Behind the carriage of a gantry robot, two energy chains and a dust hose must be towed along. Design the arm that tows them.

Datum: the robot's first axis, at the height of the top of the carriage's deck, x along the travel, y to the rear. The deck's top is flat steel that ends at y = 550 and x = -600; the arm is welded onto it. The chains' end brackets lie on top of the arm at x = -450, centred at y = 770 and 1,150. Each has two holes for M8, 120 apart in y. A hose clamp with an M12 stud stands at x = -375, y = 1,150. A 40 mm square post for a hose guide is welded on at x = -530, y = 1,000.

Loads downward are about 250 N at the first chain, 200 N at the second and 150 N at the post. Braking adds 200 N along x. One per year.

All the fittings lie flat on one level, so a plain cantilever plate is enough. It is 200 mm wide and 790 mm long, from y = 460 to 1,250. That gives 90 mm of overlap on the deck for the weld, and 40 mm beyond the last screw.

At the deck's edge the loads add up to about 243 N m, and the 22 kg of plate beyond it add 75 N m. With 200 x 20 mm of section the stress is 318,000 / 13,333 = 24 MPa, and the end sinks by about 1.4 mm, which a chain does not notice.

The 20 mm also gives the four M8 and the M12 full threads in the plate itself, tapped through. The post stands flush with the plate's edge at x = -550.

S355 is laser cut, its edges are broken by 0.3 mm, and the holes are made in a jig before welding.

CAD program (CadQuery, mm):

```python
"""Chain arm. The origin is the middle of its underside, which lies at x = -450, y = 855 from the brief's datum."""

import cadquery as cq

EDGE_BREAK = 0.3  # the open edges of the large plates are dressed with a hand beveller, as no barrel takes them
TROUGH_YS = TROUGH_Y, DUCT_TROUGH_Y = 770, 1150  # the second chain takes the dust hose at its full bore
CHAIN_ARM, CHAIN_ARM_T, CHAIN_ARM_AT = (200, 790), 20, (-450, 855)
CHAIN_SCREW_Y = 60
DUCT_CLAMP_AT = (-375, DUCT_TROUGH_Y)


def chain_holes(x=0, y=0):
    return [(x, y + s * CHAIN_SCREW_Y) for s in (-1, 1)]


arm = (
    cq.Workplane("XY")
    .box(*CHAIN_ARM, CHAIN_ARM_T, centered=(True, True, False))
    .faces("<Z or >Z")
    .edges()
    .chamfer(EDGE_BREAK)
    .faces(">Z")
    .workplane(origin=(0, 0, CHAIN_ARM_T))
    .pushPoints([p for y in TROUGH_YS for p in chain_holes(0, y - CHAIN_ARM_AT[1])])
    .hole(8)
    .faces(">Z")
    .workplane(origin=(0, 0, CHAIN_ARM_T))
    .pushPoints([(DUCT_CLAMP_AT[0] - CHAIN_ARM_AT[0], DUCT_CLAMP_AT[1] - CHAIN_ARM_AT[1])])
    .hole(12)
)

result = arm
```
